The elbow of an overhead arm turns about an upright spindle. This part holds the spindle's bearings in a plate-built head. Heights count from the underside of the head's floor plate.

- Floor plate from 0 to 10 mm, and a second plate from 118 to 124 mm. Both surround the part and are joined to it for good, with holes cut to suit.
- Two taper roller bearings 50 × 90 × 21.75 mm, their cups facing apart. The backs of the inner rings stand at 12.25 and 152.75 mm.
- A shaft seal, 90 mm outside and 10 mm wide, closes each end outside the bearing.
- A brake disc turns 20.5 mm below the floor plate; nothing may hang below 0.
- Load: 1.0 kNm tipping and 1.2 kN downward.
- Dusty factory air. 150 a year.

The bearings' load centres lie about 140 mm apart, so 1.0 kNm becomes about 7 kN on each. The housing's main task is to keep both seats round and in line.

I turn it from S355 hollow bar, 106 mm outside and 165 mm long. That leaves 8 mm of wall at the seats and 12 mm between them. Each seat is 89.96 mm, a press fit for the cup, and 34 mm deep. The bearing takes 21.75 mm and the seal 10 mm, so one bore serves both and 2.25 mm is left between them. The middle is bored to 82 mm, which leaves a 4 mm shoulder behind each cup.

Welding to two plates would pull finished seats oval. They are therefore bored to size in the welded head, the second clocked to the first. Chamfers of 1 mm lead cups and seals in.

CAD program (OpenSCAD, mm):

```openscad
// Elbow housing.

$fn = 180;

CUP_FIT = 0.04;
ELBOW_BEARING_OD = 90;  // outside diameter
ELBOW_D = 106;
ELBOW_L = 165;
ELBOW_SEAT = 34;

edge = 1;  // lead-in chamfer on every open edge
seat = ELBOW_BEARING_OD - CUP_FIT;

r_outside = ELBOW_D / 2;
r_seat = seat / 2;
r_shoulder = (ELBOW_BEARING_OD - 8) / 2;

rotate_extrude()
    polygon([
        // outside
        [r_outside - edge, 0],
        [r_outside, edge],
        [r_outside, ELBOW_L - edge],
        [r_outside - edge, ELBOW_L],
        // upper seat
        [r_seat + edge, ELBOW_L],
        [r_seat, ELBOW_L - edge],
        [r_seat, ELBOW_L - ELBOW_SEAT],
        // bore between the shoulders
        [r_shoulder + edge, ELBOW_L - ELBOW_SEAT],
        [r_shoulder, ELBOW_L - ELBOW_SEAT - edge],
        [r_shoulder, ELBOW_SEAT + edge],
        [r_shoulder + edge, ELBOW_SEAT],
        // lower seat
        [r_seat, ELBOW_SEAT],
        [r_seat, edge],
        [r_seat + edge, 0],
    ]);
```
